The lowest piece of a laser welding head faces the weld from about 110 mm away and takes the spatter meant for the parts above. It also closes the air passages that are open in the underside of the block it is fixed to; one of them is a slit only 0.1 mm high.

Measured from the beam axis, that block is 52 mm square and has M3 threads, 7 mm deep, at (±21, ±12). A glass drawer's front edge sticks out to x = 30 just above. The beam needs 24 mm clear. Spatter is scraped off daily, and the part is replaced when worn: one per head, 200 heads a year, plus spares.

A flat plate does both jobs. Stainless 304 stands heat, scraping and damp air without a coating that spatter would burn off. It is laser-cut and deburred, with no machining, which suits a part that is thrown away.

The 4 mm thickness keeps it flat between its screws, because any bow would change the 0.1 mm slit it closes. The outline is 74 × 76 mm. It overhangs the block by 12 mm on both y sides, and at x = 34 it covers the drawer's front edge by 4 mm. On the other side it runs to x = −40. Corners are rounded to 8 mm, so they do not catch on fixtures.

The beam hole is 24 mm and no larger, to let little spatter through. Four 3.4 mm holes take M3 screws of its own, so it comes off without loosening the optics.

The model, in FreeCAD:

```python
"""Spatter shield. The beam axis is at x = 120, y = 0; the face at z = 4 lies against the block, z = 0 faces the weld."""

import FreeCAD as App
import Part
from FreeCAD import Vector

CLEAR = {3: 3.4, 4: 4.5, 5: 5.5, 6: 6.6, 8: 9, 10: 11, 12: 13.5, 16: 17.5}


def grid(us, vs):
    return [(u, v) for u in us for v in vs]


def oblong(u0, u1, v0, v1, r, height):
    plate = Part.makeBox(u1 - u0, v1 - v0, height, Vector(u0, v0, 0))
    corners = [e for e in plate.Edges if e.BoundBox.ZLength > height / 2]
    return plate.makeFillet(r, corners)


BEAM_X = 120
BEAM_D = 24
BEAM_AT = (BEAM_X, 0)
KNIFE_TAPS = grid((BEAM_X - 21, BEAM_X + 21), (-12, 12))
SHIELD_T = 4
SHIELD = oblong(BEAM_X - 40, BEAM_X + 34, -38, 38, 8, SHIELD_T)
SHIELD_BEAM = Part.makeCylinder(BEAM_D / 2, SHIELD_T, Vector(*BEAM_AT, 0))
SHIELD_BOLTS = [Part.makeCylinder(CLEAR[3] / 2, SHIELD_T, Vector(x, y, 0)) for x, y in KNIFE_TAPS]

shield = SHIELD.cut([SHIELD_BEAM, *SHIELD_BOLTS])

result = shield
Part.show(result)
```
